Design the crank that turns a servo's rotation into the stroke of a release pin on a drone. Take the end face of the servo shaft as datum.

The shaft has a 25-tooth spline, 5.9 mm over the teeth and 5.3 mm at the root, and an M3 thread 6 mm deep in its end. The servo's housing begins 4.0 mm below the datum. A link pivots 24 mm from the shaft axis on an M3 screw that comes from below; the pivot's spacer, 5.6 mm across, bears on the crank 3.7 mm below the datum. Users also want a second pivot position at 20 mm, for more force and less stroke.

The servo stalls at 1.08 N m, in either direction. Any looseness on the shaft shows up at the pin. The crank must come off for service and go back on at a chosen tooth. It works outdoors. We need 1,500 a year.

Play on the spline is the main risk, so the hub is slit and clamped. A 0.6 mm slit runs right across the 14 mm hub and into the arm. Two M2 screws, one on each side of the shaft and driven from opposite sides, close it. The spline is broached with 0.05 mm of play, and its mouth is countersunk to 6.4 mm so that it finds the teeth.

The socket is 3.7 mm deep and rests on the shaft's end, which leaves 0.3 mm above the housing. A recess 1.3 mm deep seats the centre screw.

The arm is 7 × 3.7 mm. At the relief hole in the slit, stall gives 45 N × 15.1 mm / 29 mm³ = 23 MPa, so 6061-T6 is ample. Under the arm, joined bosses at 20 and 24 mm reach down to the spacer and lengthen the M3 threads.

It is milled from four sides: from above and below, and from both flanks for the clamp screws and the slit. The socket is blind, so a rotary broach cuts the spline and an end mill then clears the chips from its floor. Last, the crank is anodised against weather.

The part in CadQuery (millimetres):

```python
"""Horn. A slit hub for the 25T spline, drawn shut by a screw on each side of the shaft.

Heights are from its underside, which lies 3.7 mm below the shaft's end face; z points away from the servo.
"""

from math import cos, pi, sin
import cadquery as cq

SPLINE_TEETH, SPLINE_D, SPLINE_ROOT, SPLINE_LAND, SPLINE_L = 25, 5.9, 5.3, 0.14, 3.7      # the standard 25T servo spline
FINE_LEAD_IN = 0.1
HORN_H = 6.2
HUB_D, ARM_W, ARM_T, ARM_L, NECK_R = 14, 7, 3.7, 27.2, 8
INNER_R, CRANK_R, ARM_BOSS_D, ARM_WAIST_R = 20, 24, 5.2, 1.1
RECESS_D, RECESS_DEPTH, SCREW_HOLE, HORN_BREAK = 7.6, 1.3, 3.2, 0.15
SPLINE_PLAY, SPLINE_MOUTH = 0.05, 6.4        # the mouth is countersunk to beyond the teeth
SLIT_W, SLIT_END, RELIEF_X, RELIEF_D, BEVEL = 0.6, 10.4, 8.9, 2.5, 1.1
CLAMP_X, CLAMP_H, CLAMP_SEAT, CLAMP_BORE, CLAMP_HOLE = 5, 2.5, 3.4, 3.8, 2.2
M2 = 2
M3 = 3


def polar(radius, turn):
    return radius * cos(turn), radius * sin(turn)


def serration(play):
    """The corners of the 25T spline, which has straight vee flanks."""
    pitch, land, top, root = 2 * pi / SPLINE_TEETH, SPLINE_LAND / SPLINE_D, (SPLINE_D + play) / 2, (SPLINE_ROOT + play) / 2
    tooth = [(root, land - pitch / 2), (top, -land), (top, land), (root, pitch / 2 - land)]
    return [polar(r, k * pitch + turn) for k in range(SPLINE_TEETH) for r, turn in tooth]


def horn_plate():
    return (
        cq.Workplane("XY", origin=(0, 0, HORN_H - ARM_T))
        .circle(HUB_D / 2)
        .extrude(ARM_T)
        .pushPoints([(ARM_L / 2, 0)])
        .slot2D(ARM_L, ARM_W)
        .extrude(ARM_T)
        .edges("|Z")
        .filter(lambda e: 0 < e.Center().x < HUB_D / 2)
        .fillet(NECK_R)
        .faces(">Z")
        .edges()
        .chamfer(HORN_BREAK)
    )


def arm_boss():
    return (
        cq.Workplane("XY")
        .pushPoints([(INNER_R, 0)])
        .circle(ARM_BOSS_D / 2)
        .extrude(HORN_H - ARM_T)
        .pushPoints([(CRANK_R, 0)])
        .circle(ARM_BOSS_D / 2)
        .extrude(HORN_H - ARM_T)
        .edges("|Z")
        .filter(lambda e: INNER_R < e.Center().x < CRANK_R)
        .fillet(ARM_WAIST_R)
    )


hub = cq.Workplane("XY").circle(HUB_D / 2).extrude(HORN_H - ARM_T)
bevels = (
    cq.Workplane("YZ")
    .pushPoints([(-HUB_D / 2, 0), (HUB_D / 2, 0)])
    .polygon(4, 2 * BEVEL)
    .extrude(HUB_D / 2, both=True)
)
spline = cq.Workplane("XY").polyline(serration(SPLINE_PLAY)).close().extrude(SPLINE_L)
mouth = cq.Workplane(obj=cq.Solid.makeCone(SPLINE_MOUTH / 2, 0, SPLINE_MOUTH / 2))

horn = (
    horn_plate()
    .union(hub)
    .union(arm_boss())
    .cut(bevels)
    .cut(spline)
    .cut(mouth)
    .faces(">Z")
    .workplane(origin=(0, 0, HORN_H))
    .cboreHole(SCREW_HOLE, RECESS_D, RECESS_DEPTH)
    .pushPoints([(INNER_R, 0), (CRANK_R, 0)])
    .cskHole(M3, M3 + 2 * FINE_LEAD_IN, 90)
    .pushPoints([(RELIEF_X, 0)])
    .hole(RELIEF_D)
)

for side in (-1, 1):
    seat = cq.Plane(origin=(side * CLAMP_X, -side * CLAMP_SEAT, CLAMP_H), xDir=(1, 0, 0), normal=(0, -side, 0))
    for diameter, depth in ((CLAMP_BORE, HUB_D / 2), (CLAMP_HOLE, -CLAMP_SEAT), (M2, -HUB_D)):
        horn = horn.cut(cq.Workplane(seat).circle(diameter / 2).extrude(depth))

slit = (
    cq.Workplane("XY")
    .box(SLIT_END + HUB_D, SLIT_W, HORN_H, centered=(False, True, False))
    .translate((-HUB_D, 0, 0))
)

result = horn.cut(slit)
```
